A standing inner ring carries one ball row of a car's wheel bearing on a 30 mm stub axle. Measure from the face where it meets a second ring. The axle's shoulder bears on it at 20 mm and has a 2.5 mm fillet; the nut clamps both rings with up to 76 kN. Fourteen 10.5 mm balls run on a 52 mm circle at 8 mm. They touch it 35° off the radial, toward the axle's shoulder, with 14 kN radially and the hub's 2.5 kN side force in a corner. Unclamped, the balls must hold the two rings 0.005 mm apart. A sleeve of 50.4 mm bore grips the outside by 0.05 mm a side from 14 to 18 mm. A spring clip 5.8 mm wide straddles the joint, with 0.4 mm flanges reaching in to 36.2 mm diameter. Snapping in the second ring spreads it 0.4 mm a side. Yearly need: 200,000.

Rolling contact and the clamp both call for hard steel, so the ring is 100Cr6, forged, turned, hardened through and ground.

The raceway has a radius of 5.46 mm, 0.52 of the ball, and rises to a 50.5 mm shoulder that also carries the sleeve. Its centre is ground 0.0025 mm nearer the joint than a free fit would put it, which is this ring's half of the 0.005 mm gap. On the joint side the raceway is open, so a formed wheel reaches it.

The thin end is 37 mm across. Its end face runs from 31.6 to 35.6 mm diameter and sees 76,000 N / 211 mm² = 360 MPa. A groove from 2.35 to 2.95 mm locates the clip's flange. The 38.6 mm collar behind it still backs the clip when it is spread. At the other end the bore's mouth is rounded over 2.8 by 3.8 mm and clears the axle's fillet.

The model, in CadQuery:

```python
"""Inboard ring."""

from math import cos, radians, sin, sqrt
import cadquery as cq

EDGE = 0.5
BALL_D = 10.5
PITCH_R = 26
CONTACT = 35
PRELOAD = 0.03  # negative axial clearance, clamped on the axle
NUT_SQUEEZE = 0.025  # the inner rings give this much of it under the axle nut at 250 Nm; the rest is a gap between them, drawn closed
ROW = 8
INNER_GROOVE = 0.52 * BALL_D


def groove_centre(offset):
    """A point on the contact line, outward from the ball's centre; heights count from the joint."""
    return PITCH_R + offset * cos(radians(CONTACT)), ROW - offset * sin(radians(CONTACT))


INNER_R, INNER_Z = groove_centre(INNER_GROOVE - BALL_D / 2)
INNER_Z -= (PRELOAD - NUT_SQUEEZE) / 2
BORE_R, RING_H = 15, 20  # for a 30 stub axle
MOUTH_W, MOUTH_H, MOUTH_ARC = 2.8, 3.8, 5.5  # clears the fillet at the axle's shoulder
IN_LAND_R = 25.25  # also the shoulder of the raceway
LAND_LEAD = 0.9  # length of the lead-in for the sleeve
JOINT_CHAMFER_W, JOINT_CHAMFER_H = 0.8, 1.4
NOSE_R, RAMP_Z = 18.5, 6
LEAD_W, LEAD_H = 0.7, 1.3  # lead-in that spreads the retainer
NOTCH_R = 17.9  # floor of the grooves for the retainer, which lets the rings part by 0.45
IN_NOTCH = 2.35, 0.6  # near wall and width of the groove that locates the retainer
COLLAR_R = 19.3  # backs the spread retainer while the other ring is pushed in


def inner_raceway():
    """An inner ring's raceway: at its bottom and at the shoulder."""
    return (INNER_R - INNER_GROOVE, INNER_Z), (IN_LAND_R, INNER_Z + sqrt(INNER_GROOVE**2 - (INNER_R - IN_LAND_R) ** 2))


bottom, shoulder = inner_raceway()
notch_z, notch_w = IN_NOTCH
nose_h = notch_z + notch_w
mouth, bore = (BORE_R + MOUTH_W, RING_H), (BORE_R, RING_H - MOUTH_H)

result = (
    cq.Workplane("XZ")
    .moveTo(*shoulder)
    .lineTo(IN_LAND_R, RING_H - LAND_LEAD)
    .lineTo(IN_LAND_R - EDGE, RING_H)
    .lineTo(*mouth)
    .radiusArc(bore, -MOUTH_ARC)
    .lineTo(BORE_R, JOINT_CHAMFER_H)
    .lineTo(BORE_R + JOINT_CHAMFER_W, 0)
    .lineTo(NOSE_R - LEAD_W, 0)
    .lineTo(NOSE_R, LEAD_H)
    .lineTo(NOSE_R, notch_z)
    .lineTo(NOTCH_R, notch_z)
    .lineTo(NOTCH_R, nose_h)
    .lineTo(COLLAR_R, nose_h)
    .lineTo(bottom[0], RAMP_Z)
    .lineTo(*bottom)
    .radiusArc(shoulder, INNER_GROOVE)
    .close()
    .revolve(360, (0, 0), (0, 1))
)
```
